Air at up to 8 bar pushes this piston up in a honed 60 mm bore to drive a gripper's cone, 14 mm in 0.05 s. The cylinder floor is z = 0.

- At rest it stands on a rubber pad, 26 outside, 16 inside and 2 thick, which it carries with it.
- Its stroke ends against a metal ring, 45 to 59.5 mm in diameter, at z 27.
- The return spring, 43 outside, is 31 long at rest, with its upper end at z 37.5. There a plate leaves a 23 mm hole.
- The cone's shoulder sits at z 40. Its stud has a 19 mm pilot 2.5 long, then M18 × 1 to 14 long.
- A separate 12 mm rod slides through the middle, guided by a 12 × 14 × 6 bush and sealed.

Magnetic switches outside the cylinder must sense it. Make 300 a year for five million cycles.

Piston and hollow rod are one turned piece of 7075-T6, which is light for the 0.05 s stroke and leaves no joint to leak. It is anodised.

The pad sits 1 mm deep in the underside, so the rim runs from z 1 to 13 and meets the stop after exactly 14 mm. The rim is 59.6 mm in diameter, because a PTFE band guides it and the metal must not touch the bore. The magnet lies in a deeper groove under that band, which saves height. The O-ring groove is above.

A pocket of 45 mm diameter, with its floor at z 6.5, gives the spring its 31 mm. The boss left inside it holds the rod's O-ring groove, and the bush is pressed in from below.

The 22 mm tube passes the plate's hole with 0.5 mm all round. It is threaded and piloted for the cone. Two holes underneath take a spanner while the cone is tightened.

CAD program (FreeCAD, mm):

```python
"""Spreading piston; z = 0 is its underside, which at rest is 1 mm above the cylinder floor."""

from math import radians, tan

import FreeCAD as App
import Part
from FreeCAD import Vector

STOP_TRAVEL = 7  # the stop ring can be set this much lower, for a shorter stroke
EDGE = 0.3
CHAMFER = 0.5
POINT_ANGLE = 140
BODY_H = 70
LAND_H = 6
BODY_TOP = BODY_H + LAND_H
SPREAD_BORE, EJECT_BORE = 60, 50  # honed, H8
WALL_Z = 38
WALL_T = 7
WALL_TOP = WALL_Z + WALL_T
STOP_Z = BODY_TOP + STOP_TRAVEL
STOP_HUB_BORE = 45
STOP_FLOOR = 1.5
PISTON_GROOVE_W = 3.8
PISTON_GROOVE_DEPTH = 2.6
SEAL_GROOVE_W = 2.6
ROD_SEAL_DEPTH = 1.7
BAND_W = 4
BAND_T = 1.5
BAND_PLAY = 0.1
GROOVE_PLAY = 0.2
MAGNET_W, MAGNET_T = 2.5, {SPREAD_BORE: 2.5, EJECT_BORE: 4}  # 4 mT or more at the switches
BUSH_SEAT = 14
BUSH_L = 6
PAD_D = 26
PAD_T = 2
PAD_SUNK = 1
RUBBER_FIT = 0.2  # the pad is tight in its seat
PAD_SEAT, PAD_PROUD = PAD_D - RUBBER_FIT, PAD_T - PAD_SUNK
PISTON_H, PISTON_PLAY = 12, 0.4
PISTON_SEAL_Z, PISTON_BAND_Z = {SPREAD_BORE: 8.8, EJECT_BORE: 3.2}, {SPREAD_BORE: 3.5, EJECT_BORE: 8.5}
ROD_D = 12
ROD_HOLE = 12.3
SPREAD_Z = WALL_TOP + PAD_PROUD
SPREAD_FLOOR, SPREAD_POCKET_D, SPREAD_BOSS_D, SPREAD_SEAL_Z = 5.5, STOP_HUB_BORE, 28, 9.5
TUBE_D = 22  # the hollow rod
CONE_Z = STOP_Z + STOP_FLOOR + 0.5
CONE_M = 18
PILOT_D = 19
PILOT_L = 2.5
SPANNER_D = 3
SPANNER_DEPTH = 3
PISTON_SPANNER_R = 18  # a second spanner holds the piston against the cone
TUBE_H = CONE_Z - SPREAD_Z
TUBE_THREAD, TUBE_RELIEF_D, TUBE_RELIEF_W = 14.5, 18.3, 2.5


def point_length(d):
    return d / 2 / tan(radians(POINT_ANGLE / 2))


def revolved(points):
    """Solid of revolution about Z, from the (radius, z) corners of its half section."""
    corners = [Vector(r, 0, z) for r, z in points]
    half = Part.Face(Part.makePolygon(corners + corners[:1]))
    return half.revolve(Vector(0, 0, 0), Vector(0, 0, 1), 360)


def hole(d, depth, mouth=EDGE):
    """A hole from z = 0 down, with a chamfered mouth and a drill's point."""
    return revolved([(0, 0), (d / 2 + mouth, 0), (d / 2, -mouth), (d / 2, -depth), (0, -depth - point_length(d))])


def ring(outer, inner, width, z):
    """A groove or plain ring whose middle is at z."""
    return revolved([(inner / 2, z - width / 2), (outer / 2, z - width / 2), (outer / 2, z + width / 2), (inner / 2, z + width / 2)])


def below(x, y, z=0):
    return App.Placement(Vector(x, y, z), App.Rotation(Vector(1, 0, 0), 180))


ROD_SEAL_D = ROD_D + 2 * ROD_SEAL_DEPTH


def piston_rim(bore):
    r = (bore - PISTON_PLAY) / 2
    return [(r - CHAMFER, 0), (r, CHAMFER), (r, PISTON_H - CHAMFER), (r - CHAMFER, PISTON_H)]


def piston_grooves(bore):
    """Root diameter, width and middle of the grooves for seal, guide band and magnet."""
    return [(bore - 2 * PISTON_GROOVE_DEPTH, PISTON_GROOVE_W, PISTON_SEAL_Z[bore]), (bore - 2 * BAND_T - BAND_PLAY, BAND_W + GROOVE_PLAY, PISTON_BAND_Z[bore]),
            (bore - 2 * (BAND_T + MAGNET_T[bore]) - GROOVE_PLAY, MAGNET_W + GROOVE_PLAY, PISTON_BAND_Z[bore])]


SPREAD_OUTSIDE = piston_rim(SPREAD_BORE) + [(TUBE_D / 2, PISTON_H), (TUBE_D / 2, TUBE_H - EDGE), (TUBE_D / 2 - EDGE, TUBE_H)]
SPREAD_UNDERSIDE = [(PAD_SEAT / 2 + EDGE, 0), (PAD_SEAT / 2, EDGE), (PAD_SEAT / 2, PAD_SUNK), (BUSH_SEAT / 2 + EDGE, PAD_SUNK), (BUSH_SEAT / 2, PAD_SUNK + EDGE),
                    (BUSH_SEAT / 2, PAD_SUNK + BUSH_L), (ROD_HOLE / 2, PAD_SUNK + BUSH_L)]
TUBE_FLOOR = TUBE_H - TUBE_THREAD - TUBE_RELIEF_W
TUBE_RELIEF = (TUBE_RELIEF_W, TUBE_FLOOR + TUBE_RELIEF_W / 2)
TUBE_SOCKET = [(ROD_HOLE / 2, TUBE_FLOOR), (CONE_M / 2, TUBE_FLOOR), (CONE_M / 2, TUBE_H - PILOT_L - CHAMFER), (PILOT_D / 2, TUBE_H - PILOT_L - CHAMFER),
               (PILOT_D / 2, TUBE_H - EDGE), (PILOT_D / 2 + EDGE, TUBE_H)]

spanner_hole = hole(SPANNER_D, SPANNER_DEPTH)
piston = revolved(SPREAD_OUTSIDE + (SPREAD_UNDERSIDE + TUBE_SOCKET)[::-1])
for groove in piston_grooves(SPREAD_BORE):
    piston = piston.cut(ring(SPREAD_BORE, *groove))
piston = piston.cut(ring(ROD_SEAL_D, ROD_D, SEAL_GROOVE_W, SPREAD_SEAL_Z))
piston = piston.cut(ring(TUBE_RELIEF_D, ROD_D, *TUBE_RELIEF))
piston = piston.cut(ring(SPREAD_POCKET_D, SPREAD_BOSS_D, PISTON_H, SPREAD_FLOOR + PISTON_H / 2))
for x in (PISTON_SPANNER_R, -PISTON_SPANNER_R):
    piston = piston.cut(spanner_hole.transformed(below(x, 0).toMatrix()))

result = piston.removeSplitter()
Part.show(result)
```
